Requirements for the shell of a small conveyor's drive drum, 160 a year:

- It turns a belt 140 mm wide and 2 mm thick with 5 N m, 8 N m at peak.
- The belt must run in the middle by itself; there are no edge guides.
- Outside diameter 60 mm, to match the bed that the belt slides on.
- Inside, two steel discs of 53.6 mm diameter, with outer faces 140 mm apart, join it to the shaft by welding.
- Side plates stand 160 mm apart, and nothing may rub on them.
- Outdoors, in rain and fruit juice.

Eight newton metres on a 30 mm radius is a belt pull of 267 N, which any tube of this size carries. The wall is set by welding and by what the lathe takes off. A mild steel tube of 60 x 3 mm has a 54 mm bore, which leaves the discs 0.2 mm all round.

Sawn to 150 mm, it is 10 mm wider than the belt and stays 5 mm from each side plate. The discs then sit 5 mm inside the ends, where a torch still reaches.

Tracking comes from a crown. The middle 75 mm stay cylindrical, and each outer quarter is tapered on the lathe by 0.5 mm on the radius. The belt overlaps 32.5 mm of each taper, so it climbs back to the middle when it drifts. At the ends 2.5 mm of wall remain. Zinc plating keeps off rust in the rain; fruit juice is acid and eats zinc, so it must be rinsed off after work. The drum is plated only after welding, because zinc at the joint gives off harmful fumes and spoils the seam. The seams must be tight all round, so that no plating bath is trapped inside, and the shaft's bearing seats are masked.

The part in CadQuery (millimetres):

```python
"""Arm drum tube."""

import cadquery as cq

CROWN = 0.5  # every drum's outer quarters taper by this on the radius, so that its belt runs in the middle
ARM_DRUM_D = 60
ARM_DRUM_L = 150
ARM_DRUM_WALL = 3


def crown(d, length):
    """Half the outside of a drum, from its middle quarters to its end."""
    return [(d / 2, length / 4), (d / 2 - CROWN, length / 2)]


d = ARM_DRUM_D
wall = ARM_DRUM_WALL
length = ARM_DRUM_L

half = [*crown(d, length), (d / 2 - wall, length / 2)]
tube = (
    cq.Workplane("XZ")
    .polyline([*half, *[(r, -z) for r, z in half[::-1]]])
    .close()
    .revolve(360, (0, 0, 0), (0, 1, 0))
)

result = tube
```
